This wall closes the front bay of a drone's six-sided electronics hub against spray and holds the socket for the camera and lamp. Take the hub's axis and mid-height as datum. Two plates, 2.5 mm thick, have their inner faces 26 mm above and below, and can be slotted where the wall needs it. The wall stands 144 mm forward of the axis. Arm stubs with 7 mm corner radii flank it; their sides slant at 30 degrees and lie 50.2 mm from the middle at 143 mm forward and 51.4 mm at 145 mm. Two posts begin 147 mm forward. The M12 panel socket sits 22 mm to the drone's left and 13 mm up, with a 15 mm flange outside and a 15 mm nut inside; its plug is pushed in blind. We need 120 a year.

Little force reaches this wall beyond the push of the plug, so 2 mm aluminium sheet is enough, laser cut flat in 6061-T6 and anodised. Centred at 144 mm, it leaves 2 mm to the posts.

It is 100 mm wide and 51.8 mm high. That leaves 0.1 mm at each plate and 0.2 to 1.4 mm at the stubs' flat sides, gaps that sealant can fill. Where the stubs' corners round away, the gap grows to about 8 mm and needs a thick bead. Two tabs on each long edge, 22 mm wide and 28 mm either side of the middle, enter slots in the plates. They place the wall without screws and end 0.2 mm short of the plates' outer faces, so nothing stands proud.

The socket's hole is 12.5 mm, which gives the M12 thread 0.25 mm all round. From its edge to the wall's top there are 6.6 mm, enough for the nut to turn.

CAD program (FreeCAD, mm):

```python
"""Nose wall, drawn flat: x points to the drone's left, y up from the hub's mid-height, and z forward from the wall's inner face, 143 mm from the hub's axis."""

import FreeCAD as App
import Part
from FreeCAD import Vector
from math import cos, radians, sin, tan

STUB_H = 52
PLATE_T = 2.5
DECK_TOP = STUB_H / 2 + PLATE_T
WALL_L = 100
WALL_T = 2
TAB_X = 28
TAB_L = 22
WALL_HOLE = 12.5
POST_SCREW_Z = 3
RIM_Z = -33
DRAFT = 3
SKIRT = 168
NOSE_PLUG_AT = (22, 10)


def make_side_wall():
    height = STUB_H - 0.2
    tab_height = 2 * DECK_TOP - 0.4
    wall = Part.makeBox(WALL_L, height, WALL_T, Vector(-WALL_L / 2, -height / 2, 0))
    tabs = [
        Part.makeBox(TAB_L, tab_height, WALL_T, Vector(x - TAB_L / 2, -tab_height / 2, 0))
        for x in (-TAB_X, TAB_X)
    ]
    return wall.multiFuse(tabs).removeSplitter()


def skirt_at(z):
    """How far the canopy's outer wall stands from the centre at height z."""
    return SKIRT - (z - RIM_Z) * tan(radians(DRAFT))


def skirt_plane(x, inset=0):
    """The plane of the canopy's wall at a post's screw, for a wall x away from the origin."""
    lean = Vector(cos(radians(DRAFT)), 0, sin(radians(DRAFT)))
    x_dir = Vector(0, 1, 0)
    rotation = App.Rotation(x_dir, lean.cross(x_dir), lean, "ZXY")
    return App.Placement(Vector(x, 0, POST_SCREW_Z) - lean * inset, rotation)


NOSE = App.Placement(Vector(0, 0, 0), App.Rotation(Vector(0, 0, 1), 270)) * skirt_plane(skirt_at(POST_SCREW_Z))
NOSE_PLUG_SEAT = App.Placement(Vector(*NOSE_PLUG_AT, 1), App.Rotation(Vector(1, 0, 0), DRAFT))  # level, square to the hub's wall
NOSE_PLUG_PLACE = NOSE * NOSE_PLUG_SEAT

wall = make_side_wall()
hole = Part.makeCylinder(WALL_HOLE / 2, WALL_T + 2, Vector(NOSE_PLUG_PLACE.Base.x, NOSE_PLUG_PLACE.Base.z, -1))

result = wall.cut(hole)
Part.show(result)
```
